Cooling air in a robot's electronics bay must go through the computer's finned duct, so the gaps round that duct need shutting; 200 baffles a year. Measured from the bay floor and centreline, the gaps are bounded by a battery ±85 wide and 87 high in a cradle reaching ±87.5 up to 19, bay walls at ±115, a deck sheet with edges at ±105 between 133 and 135, upper walls at ±117 that lean in by 5° to a ceiling at 173 (inside corners are rounded, 3 at the floor and 6 at the ceiling), a shelf's underside at 114, and the duct's plate at ±89.5 above the shelf. Two 5 mm leads pass at 89 left, 74 and 80 high, thin leads pass at ±91.5 between 145 and 161, and the baffle goes in through a 188 × 340 mm opening in the ceiling.

The gaps form an H: a band between battery and shelf, two legs beside the battery and two arms beside the duct. One flat piece of closed-cell foam, cut on a steel-rule die, fills them all, and it bends to pass an opening narrower than itself.

It is 6 mm thick and bonded between the walls. The top edge is 1 mm over size and the upper sides 0.5 mm, so ceiling and walls squeeze them. Elsewhere the outline at best meets its neighbours line to line, and the notches stay partly open round their leads, so air will leak by: about 30 % of it. The cooling is worked out with the other 70 % going through the fins.

Notches take the deck's edges and the leads. The one for the two thick leads is 12 mm high and on the left only; those for the thin leads are 20 mm high, on both sides.

CAD program (CadQuery, mm):

```python
"""Air baffle. Stuck between the tray's walls at the computer's front, it shuts the bay round the battery, the shelf and the shroud: the fins are the air's way on. It is bent to pass the service opening.
Drawn flat: x runs to the robot's left from the centreline, and y is the height over the ground, so the bay's floor lies at y = 55. The tray and the neck are the bay's lower and upper walls; the shroud is the duct with its plate."""

import math
import cadquery as cq

THIN = 2
THICK = 3
LEAD_IN = 0.5
CHASSIS_Z = 50
DECK_Z = 190
DECK_OPENING = (210, 380, 20)
BAY_X = 115
TRAY_Z = CHASSIS_Z + THIN
FLOOR_Z = TRAY_Z + THICK
CROSS_H = 20
CROSS_Z = 159
DOOR_SPACER = (4.3, 8, 2)
DOOR_Z = TRAY_Z - DOOR_SPACER[2]
BAFFLE_T, BAFFLE_SQUEEZE = 6, 1
TRUNK_NOTCH, DECK_NOTCH, LANE_NOTCH = (92, 126, 138), (DECK_OPENING[0] / 2, DECK_Z - THICK, DECK_Z), (93.5, 198, 218)  # in the baffle, each x, from z, to z: for the power trunk, the deck's edge and the light leads
BATTERY = (170, 320, 90)
CRADLE_LIP = 24
SHELF_Z = CROSS_Z + CROSS_H / 2
SHROUD_W = 179
TUB_W = 386
TUB_Z = 231
NECK_DRAFT = 5
NECK_R = 6
NECK_WALL, NECK_STAGE_INSET = 3, 73


def baffle_outline():
    """Corners as (x, z, radius): over the battery and down its side, up the tray's wall and the neck's, and down the shroud's edge to the shelf."""
    battery, top, cradle, shroud = BATTERY[0] / 2, DOOR_Z + THIN + BATTERY[2], DOOR_Z + CRADLE_LIP, SHROUD_W / 2
    neck, roof = TUB_W / 2 - NECK_STAGE_INSET - NECK_WALL + BAFFLE_SQUEEZE / 2, TUB_Z - NECK_WALL + BAFFLE_SQUEEZE

    def notch(edge, x, low, high):
        return [(edge, high, 0), (x, high, 1), (x, low, 1), (edge, low, 0)]

    lip = battery + THIN + LEAD_IN
    half = [(battery, cradle + THICK, 0), (lip, cradle, 0), (lip, FLOOR_Z, 0), (BAY_X, FLOOR_Z, THICK), *notch(BAY_X, *DECK_NOTCH)[:0:-1], (neck, DECK_Z, 0),
            (neck - (roof - DECK_Z) * math.tan(math.radians(NECK_DRAFT)), roof, NECK_R), (shroud, roof, 0), *notch(shroud, *LANE_NOTCH), (shroud, SHELF_Z, 0)]
    return [(-battery, top, 0), (battery, top, 0), *notch(battery, *TRUNK_NOTCH), *half, *[(-x, z, radius) for x, z, radius in reversed(half)]]


outline = baffle_outline()
thickness = BAFFLE_T

piece = cq.Workplane("XY").polyline([corner[:2] for corner in outline]).close().extrude(thickness)
for x, y, radius in outline:
    if radius:
        piece = piece.edges(cq.selectors.NearestToPointSelector((x, y, thickness / 2))).fillet(radius)

result = piece
```
